In a robot's sealed hull, a second level carries the power board, the control computer and the two sockets onto which the battery packs slide. It rests on four M3 pillars at (±97, ±39) mm from the hull's middle. The power board, 180 by 84 mm, is centred at (0, -54) and has holes at 0 and ±86 by ±38 mm from there; the computer, 85 by 56 mm, is centred at (0, 58) with holes at ±38 by ±24 mm. Each battery socket has a foot of 12 by 32 mm centred at (±98, 0), with M3 threads 20 mm apart along y. A hand may push a pack home with 100 N. Data and stop cables must pass down to the boards below near (-68, 12), and the whole level must leave through a side opening 264 mm long and 76 mm high. The yearly need is ten.

A flat sheet does this job, so I laser-cut it from 2 mm 5052 aluminium and leave it unbent. It is 208 by 190 mm: the width ends flush with the sockets' feet, and the length covers both boards and still passes the side opening.

Ten drilled 4.2 mm holes take press-in standoffs, six for the power board and four for the computer. The sockets are screwed from below through clear holes. They sit between the pillars of each side, so a pack's push goes almost straight into the pillars; 100 N shared by the four pillars is 25 N each.

Cables go down through a window of 36 by 40 mm beside one socket, and a like one lies beside the other. Two larger windows, 66 by 58 mm, lie under the power board, clear of its standoffs. All inside corners are rounded. That leaves the laser-cut edges square, so they are also broken by 0.3 mm all round after cutting, which the model doesn't show; then leads don't rub on a sharp one.

The model, in FreeCAD:

```python
"""Upper tray."""

import FreeCAD as App
import Part
from FreeCAD import Vector

LEFT, RIGHT, FRONT, REAR = 1, -1, -1, 1
SIDES = {LEFT: "left", RIGHT: "right"}
ENDS = {FRONT: "front", REAR: "rear"}
CLEAR = {2.5: 2.9, 3: 3.4, 4: 4.5, 5: 5.5, 6: 6.6, 8: 9}  # ISO 273 medium
CLINCH_HOLE = 4.2
DOCK_X = 98
DOCK_SIZE = (12, 32, 20)
DOCK_SCREWS = [(0, -10), (0, 10)]
TRAY_T = 2
PILLARS = [(97 * s, 39 * e) for s in SIDES for e in ENDS]
UPPER_Y = (-100, 90)
UPPER_WINDOWS = [(68 * s, 12) for s in SIDES]  # data and stop cables go down through the one at -68
POWER_AT = (0, -54)
POWER_HOLES = [(86 * i, 38 * j) for i in (-1, 0, 1) for j in (-1, 1)]
COMPUTER_AT = (0, 58)
COMPUTER_HOLES = [(38 * i, 24 * j) for i in (-1, 1) for j in (-1, 1)]


def moved(points, by):
    return [(x + by[0], y + by[1]) for x, y in points]


def rounded_plate(at, length, width, radius):
    """Plate of the tray's thickness, centred on a point, with round corners."""
    corner = Vector(at[0] - length / 2, at[1] - width / 2, 0)
    plate = Part.makeBox(length, width, TRAY_T, corner)
    uprights = [e for e in plate.Edges if e.BoundBox.ZLength > TRAY_T / 2]
    return plate.makeFillet(radius, uprights)


def pierce(points, d):
    """Cutters for round holes in the tray."""
    return [Part.makeCylinder(d / 2, TRAY_T + 2, Vector(x, y, -1)) for x, y in points]


UPPER_STANDOFFS = moved(POWER_HOLES, POWER_AT) + moved(COMPUTER_HOLES, COMPUTER_AT)
DOCK_HOLES = [p for s in SIDES for p in moved(DOCK_SCREWS, (s * DOCK_X, 0))]

tray = rounded_plate((0, sum(UPPER_Y) / 2), 2 * DOCK_X + DOCK_SIZE[0], UPPER_Y[1] - UPPER_Y[0], 4)
cutters = [rounded_plate(p, 36, 40, 6) for p in UPPER_WINDOWS]
cutters += [rounded_plate(p, 66, 58, 8) for p in moved([(43 * s, 0) for s in SIDES], POWER_AT)]
cutters += pierce(UPPER_STANDOFFS, CLINCH_HOLE)
cutters += pierce(PILLARS + DOCK_HOLES, CLEAR[3])

result = tray.cut(cutters)
Part.show(result)
```
